We need the fixed internal gear of a strain wave gearbox, 5,000 a year. Measure from the bearing ring's end face, z = 0, with z toward the motor.

- Bearing ring: 54 mm bore, 3.3 mm deep. M3 threads on a 62 mm circle: sixteen at 22.5° pitch for the motor adapter's bolts, which pass through your part, and four spare ones 90° apart, each midway between two of those.
- Adapter: flat face at z = 7.5 with a 52 mm opening, and a 70 mm recess 4 mm deep that centres on your part.
- Flexspline: 200 teeth, module 0.254, from z = -1 to 7.5. Flanks lean 10° at the pitch line; crown radius 0.25, addendum 0.147, dedendum 0.3 mm. Two lobes lift them 0.24 mm, and each input turn must set them back two teeth.

Reaction torque reaches 149 N m. Grease must not pass either face.

Setting back two teeth per turn means 202 teeth. They take the flexspline's own form, so tips engage 0.28 mm on the long axis and clear by 0.20 mm on the short one.

I turn the body from tempered 42CrMo4 tube, so no heat treatment follows to distort it. The bore is open from end to end, which lets a broach cut the teeth. Both pilots, 53.99 and 70 mm, are then ground true to them.

The spare threads take four M3 screws that hold the gear before the adapter arrives. Their 3 mm heads sit in counterbores 3.3 mm deep, because the adapter is flat.

Each face has an O-ring groove. The outer one has only 0.4 mm of land to the counterbores, so it takes a thin 0.8 mm cord.

The part in CadQuery (millimetres):

```python
"""Circular spline. The rigid internal gear, with a tooth gap on +x. Here z = 0 is the end of the pilot in the bearing ring; the ring's end face lies at z = 2.5."""

import math
import cadquery as cq

BODY_L = 29
EDGE = 0.3  # usual chamfer
MODULE = 0.254  # 100 diametral pitch
FLEX_TEETH = 200
SPLINE_TEETH = FLEX_TEETH + 2
PRESSURE_ANGLE = 10  # on the pitch line; the crown leans 50 degrees at the tip
ADDENDUM, DEDENDUM, CROWN_R = 0.147, 0.3, 0.25
THINNING = 0.005  # room for the mouth's greater lift; 5 arcsec of backlash remain
GAP_W = math.pi * MODULE / 2 + THINNING
SPLINE_PITCH_R = MODULE * SPLINE_TEETH / 2
SPLINE_TIP_R = SPLINE_PITCH_R - ADDENDUM
BRIM_T = 3
BOLT_HOLE = 3.5  # for the user's M3 bolts
HOLE_MOUTH = 4.2
RING_W = 17.5
RING_GAP = 1  # from the flexspline's diaphragm to the bearing ring
INNER_DEPTH = BRIM_T + RING_GAP
PILOT_D, PILOT_L, PILOT_PLAY = 54, 2.5, 0.01  # seat of the circular spline, ground on both pieces
SPLINE_D = 70  # h6 pilot for the motor adapter
SPLINE_W = BODY_L - INNER_DEPTH - RING_W
SPLINE_L = PILOT_L + SPLINE_W
SPLINE_PCD = 62
SPLINE_HOLE_ANGLES = [(k + 0.5) * 360 / 16 for k in range(16)]
SPLINE_SCREW_ANGLES = [quarter + 45 for quarter in range(0, 360, 90)]
SINK_D, SINK_DEPTH = 6, 3.3  # for ISO 4762 M3 with a knurled head
PILOT_GROOVE = (54.3, 1.4, 0.8)
ADAPTER_GROOVE = (53, 1.1, 0.63)


def polar(radius, angle, centre=(0, 0)):
    return (centre[0] + radius * math.cos(math.radians(angle)), centre[1] + radius * math.sin(math.radians(angle)))


def bolt_circle(diameter, angles):
    return [polar(diameter / 2, a) for a in angles]


def tooth_gap(pitch_r, way, steps=2):
    """Points round a gap on +x: steps + 1 on a crown, 2 steps + 1 on the root, steps + 1 on the other crown. way is 1 for outer teeth and -1 for inner."""
    lean = math.radians(PRESSURE_ANGLE)
    top = math.asin(1.1 * ADDENDUM / CROWN_R + math.sin(lean))  # a little past the tips
    root_r = (GAP_W / 2 * math.cos(lean) - DEDENDUM * math.sin(lean)) / (1 - math.sin(lean))
    crown = [(GAP_W / 2 + CROWN_R * (math.cos(lean) - math.cos(a)), CROWN_R * (math.sin(a) - math.sin(lean)))
             for a in (top + (lean - top) * k / steps for k in range(steps + 1))]
    root = [(root_r * math.cos(a), root_r * (1 - math.sin(a)) - DEDENDUM) for a in (lean + (math.pi / 2 - lean) * k / steps for k in range(steps + 1))]
    side = crown + root
    return [polar(pitch_r + way * height, math.degrees(half / pitch_r)) for half, height in [(-w, h) for w, h in side] + side[-2::-1]]


def gap_section(pitch_r, way):
    p = tooth_gap(pitch_r, way)
    return (
        cq.Workplane("XY")
        .moveTo(*p[0])
        .threePointArc(p[1], p[2])
        .lineTo(*p[3])
        .threePointArc(p[5], p[7])
        .lineTo(*p[8])
        .threePointArc(p[9], p[10])
        .close()
    )


def face_groove(groove, floor):
    """The room of an O-ring groove, from z = floor upward."""
    inner, width, depth = groove
    return cq.Workplane("XY", origin=(0, 0, floor)).circle(inner / 2 + width).circle(inner / 2).extrude(depth)


rim, pilot, bore = SPLINE_D / 2, (PILOT_D - PILOT_PLAY) / 2, SPLINE_TIP_R
gap = gap_section(SPLINE_PITCH_R, -1).extrude(SPLINE_L).val()
gaps = cq.Workplane("XY").polarArray(0, 0, 360, SPLINE_TEETH).eachpoint(lambda loc: gap.moved(loc))

spline = (
    cq.Workplane("XZ")
    .polyline([(bore + EDGE, 0), (pilot - EDGE, 0), (pilot, EDGE), (pilot, PILOT_L), (rim - EDGE, PILOT_L), (rim, PILOT_L + EDGE),
               (rim, SPLINE_L - EDGE), (rim - EDGE, SPLINE_L), (bore + EDGE, SPLINE_L), (bore, SPLINE_L - EDGE), (bore, EDGE)])
    .close()
    .revolve(360, (0, 0, 0), (0, 1, 0))
    .cut(face_groove(PILOT_GROOVE, PILOT_L))
    .cut(face_groove(ADAPTER_GROOVE, SPLINE_L - ADAPTER_GROOVE[2]))
)
spline = (
    spline.copyWorkplane(cq.Workplane("XY", origin=(0, 0, SPLINE_L)))
    .pushPoints(bolt_circle(SPLINE_PCD, SPLINE_HOLE_ANGLES))
    .cskHole(BOLT_HOLE, HOLE_MOUTH, 90, SPLINE_W)
    .pushPoints(bolt_circle(SPLINE_PCD, SPLINE_SCREW_ANGLES))
    .cboreHole(BOLT_HOLE, SINK_D, SINK_DEPTH, SPLINE_W)
    .cut(gaps)
)

result = spline
```
